A power choke needs a terminal between the end of its winding and the cable that leaves it. There are 16 in each cabinet, so 12,800 a year.

Measure upwards from the lower of two plastic pegs. They are 3.9 mm thick, stand 26 mm apart on a moulded board, and will hold the terminal. The board's top edge is at 43.6. The winding's end is a copper strip 8 × 2.5 mm, which lies in the plane of the board's face from 70 to 78. It can be soldered there, but the plastic must not be heated.

The cable, up to 16 mm², leaves upwards and is attached before the choke is installed. Current is 66 A at most. A second terminal stands 26 mm away, centre to centre, with up to 750 V between them; keep 10 mm clear. Surroundings reach about 100 °C.

The terminal has to hold on to plastic at one end and take heat at the other, so I keep the two apart. It is a flat copper strip, 14 × 85 × 3 mm, reaching from 7 mm below the lower peg to the top of the winding's end at 78.

The solder joint starts 26 mm above the board, which leaves room for a chill clamp between them. Strip and lug overlap over 8 × 8 mm, so the joint carries 66 / 64 = 1 A/mm². The cable is welded to the top end, and the current hardly enters the lower part.

Two 4 mm holes fit over the pegs, whose ends are then formed into heads. A width of 14 mm leaves 12 mm to the neighbour.

The piece is blanked and pierced in one die stroke, which suits this number, and tumbled to remove burrs. The copper stays bare for soldering and welding.

The part in CadQuery (millimetres):

```python
"""Choke lug. Staked on the board, and soldered to the strip's end; its lead is welded on before the choke is fitted.
Origin: the middle of its lower end, on the face toward the board; y points up, and the lower peg is at y = 7.
LUG_Z (the lug's lower end) and PEG_Z are heights above the floor that the choke stands on."""

import cadquery as cq

LUG = (14, 85, 3)
LUG_Z = 55
LUG_PEG = 4
PEG_Z = (62, 88)

result = (
    cq.Workplane("XY")
    .box(*LUG, centered=(True, False, False))
    .pushPoints([(0, z - LUG_Z) for z in PEG_Z])
    .circle(LUG_PEG / 2)
    .cutThruAll()
)
```
